- One of two level top rails of a wheeled frame from which an empty suit is hoisted.
- Datum: the rail's front end; distances run to the rear.
- An upright post stands under it, centred at 838. Its end is 80 wide and 40 fore and aft, with two M8 threads 40 apart across the rail.
- Two crossbeams butt against its inner side, centred at 404 and 785. Each end is 80 along the rail and 40 high, with two M8 threads 40 apart along the rail.
- A diagonal boom from the post holds it up near the front, through 6 mm plates on both sides with M8 bolts at 48 and 88.
- A cover plate with two M8 bolts, 40 apart, closes the front end.
- A 6 mm plate ties the rail's outer side to the post, with one M8 bolt at 838.
- Load: 375 N down at each crossbeam.
- Used indoors. Ten a year.

The post and the crossbeams come in 80 × 40 faces with two M8 screws 40 mm apart, so a 40 × 80 slotted profile laid flat fits them directly. Its slots take the bolts of the boom and the tie plate anywhere along the sides, without drilling.

Between boom and post, 770 mm apart, the two loads give about 80 N m. Half of a solid bar's modulus, 80 × 40² / 6 = 21,300 mm³, would already keep that near 7.5 MPa, so joints and not strength decide the section.

The rail is sawn to 858 mm, flush with the post's rear face. Two 9 mm holes go down through it at 838 for the post. Four go across its full width at 384, 424, 765 and 805, so long screws reach the crossbeams from outside. Only the front end's core holes are tapped, M8 and 22 mm deep, for the cover. The rear end carries nothing.

The part in CadQuery (millimetres):

```python
"""Top arm, drawn standing on its front end: z runs to the rear, x across the rail."""

import math
import cadquery as cq

CLEAR = {4: 4.5, 5: 5.5, 6: 6.6, 8: 9}
PROFILE, PROFILE_R, CORE_D, END_TAP = (80, 40), 4, 6.8, 22
CORE_X = PROFILE[1] / 2
SLOT_LIP, SLOT_DEEP = 4.5, 12.2  # T-slot 8 of the 40 series
SLOT = ((4, 1), (4, -SLOT_LIP), (10.5, -SLOT_LIP), (10.5, -7.5), (5.5, -SLOT_DEEP))
HOLLOW, FACE_LINES = ((7, 17), (7, 11.5), (12.5, 6), (12.5, -6), (7, -11.5), (7, -17)), (-12, -8, 8, 12)
GANTRY_FRONT = -380
POST_Y = 458
ARM_L = POST_Y + CORE_X - GANTRY_FRONT
END_HOLES = ((-CORE_X, 0), (CORE_X, 0))
EYES = ((160, 4), (62, 425))
BEAM_Y = (EYES[0][1] + CORE_X, EYES[1][1] - CORE_X)


def both_sides(points):
    """An outline from its half at +x."""
    return [*points, *((-x, y) for x, y in reversed(points) if x)]


# (x, y, turn) of each slot: moved out to the face, then turned about the middle
SLOT_PLACES = [(x, CORE_X, turn) for turn in (0, 180) for x in (-CORE_X, CORE_X)] + [(0, PROFILE[0] / 2, turn) for turn in (90, 270)]

# T-slot with the fine lines on the face beside it
face_lines = (
    cq.Workplane("XY")
    .pushPoints([(x, 0) for x in FACE_LINES])
    .polygon(4, 0.8 * math.sqrt(2))
    .extrude(ARM_L)
)
slot = cq.Workplane("XY").polyline(both_sides(SLOT)).close().extrude(ARM_L).union(face_lines)

hollow = cq.Workplane("XY").polyline(both_sides(HOLLOW)).close().extrude(ARM_L)
cores = cq.Workplane("XY").pushPoints(END_HOLES).circle(CORE_D / 2).extrude(ARM_L)

bar = cq.Workplane("XY").rect(*PROFILE).extrude(ARM_L).edges("|Z").fillet(PROFILE_R)
for x, y, turn in SLOT_PLACES:
    bar = bar.cut(slot.translate((x, y, 0)).rotate((0, 0, 0), (0, 0, 1), turn))
bar = bar.cut(hollow).cut(cores)

# end taps, at the front only
end_taps = cq.Workplane("XY").pushPoints(END_HOLES).circle(8 / 2).extrude(END_TAP)

# bolt holes for the post, and for the crossbeams
post_holes = (
    cq.Workplane("XZ", origin=(0, CORE_X, POST_Y - GANTRY_FRONT))
    .pushPoints(END_HOLES)
    .circle(CLEAR[8] / 2)
    .extrude(PROFILE[1])
)
beam_holes = (
    cq.Workplane("YZ", origin=(-PROFILE[0] / 2, 0, 0))
    .pushPoints([(0, y + x - GANTRY_FRONT) for y in BEAM_Y for x, _ in END_HOLES])
    .circle(CLEAR[8] / 2)
    .extrude(PROFILE[0])
)

result = bar.cut(end_taps).cut(post_holes).cut(beam_holes)
```
